Two arms carry a sewer crawler's camera. A shaft through their sealed housing must turn them.

Measured each way from the middle of the crank:
- crank to 17 mm, bore 15.03 mm, keyway for a 5 x 5 x 25 key;
- ball bearings of 15 mm bore from 18 to 23 mm;
- lip seals for 15 mm from 23 to 28 mm, with sewage outside them;
- arm from 29.2 to 37.2 mm and clamping collar from there to 43.2 mm, both with hexagonal holes 12.04 mm across flats.

Seen from the left end, a corner of each hexagon lies 28 degrees clockwise from the key.

Torque is up to 22 N m, which one arm may have to take alone, over a slow swing of 56 degrees. The crank is in the housing first; the shaft follows from one side through the 24 mm bearing bores. We need 200 a year.

Everything slides on from the ends, so the shaft has no shoulder between the arms: it is 15.01 mm thick throughout, and its neighbours fix its place. The seal lips stand in sewage, which calls for stainless. They see only a slow swing, so I take 303, which turns well, and grind the seats without hardening.

The ends are milled to hexagons 11.96 mm across flats. If one arm takes all 22 N m, the hexagon sees about 68 MPa in torsion. The 0.08 mm of play lets arm and collar slide on.

The key seat is 3 mm deep and centred. Its 25 mm key carries 22 / 0.0075 = 2.9 kN, or about 59 MPa on the 2 mm of its side that stand in the crank.

One thing to watch: the 28 degrees don't repeat when the shaft is turned end for end. Fitted the wrong way round, it sets the arms 4 degrees off, and the plain ends look alike. So the left end's face has a mark: a 2 mm drill spot, 1 mm deep and 4 mm off the axis. It stays in sight with the collar on.

CAD program (CadQuery, mm):

```python
"""Lift shaft. The origin is the middle of the crank, +z points to the left end, and the key lies toward +x."""

import math
import cadquery as cq

SEAT = 0.01  # interference of a bearing seat, k5 and N7
SLIP = 0.04  # play of a pilot, a journal or a bonded seat
AXLE_BEARING = (15, 32, 9)
LIFT_BEARING = (15, 24, 5)
KEY = 5
KEY_SEAT = 3
AXLE_D = AXLE_BEARING[0]
ARM_T = 8
ARM_IN = 29.2
ARM_HEX = 12
HUB_T = 6
CRANK_LEAN = 28  # degrees between the key and a corner of each hexagon
LIFT_KEY = 25


def key_seat(middle, length):
    """Milled into a 15 mm shaft, toward +x, for a square-ended key of that length."""
    return (
        cq.Workplane("YZ", origin=(AXLE_D / 2 - KEY_SEAT, 0, middle))
        .slot2D(length + KEY, KEY, 90)
        .extrude(KEY_SEAT + 1)
    )


def hex_end(flats, z0, z1, turn=0):
    """Mills a shaft's end down to a hexagon."""
    return (
        cq.Workplane("XY", origin=(0, 0, z0))
        .circle(flats)
        .polygon(6, 2 * flats / math.sqrt(3))
        .extrude(z1 - z0)
        .rotate((0, 0, 0), (0, 0, 1), turn)
    )


d, end, corners = LIFT_BEARING[0] + SEAT, ARM_IN + ARM_T + HUB_T, ARM_HEX * 2 / math.sqrt(3) - 0.2
half = [
    (d / 2, ARM_IN - 0.3),
    (d / 2 - 0.3, ARM_IN),
    (corners / 2, ARM_IN),
    (corners / 2, end - 0.6),
    (corners / 2 - 0.6, end),
    (0, end),
]
shaft = (
    cq.Workplane("XZ")
    .polyline([(x, -z) for x, z in half[::-1]] + half)
    .close()
    .revolve(360, (0, 0), (0, 1))
    .cut(hex_end(ARM_HEX - SLIP, ARM_IN, end, -CRANK_LEAN))
    .cut(hex_end(ARM_HEX - SLIP, -end, -ARM_IN, -CRANK_LEAN))
    .cut(key_seat(0, LIFT_KEY))
    .faces(">Z")
    .workplane(origin=(4, 0, end))
    .hole(2, 1)  # drill spot that marks the left end
)

result = shaft
```
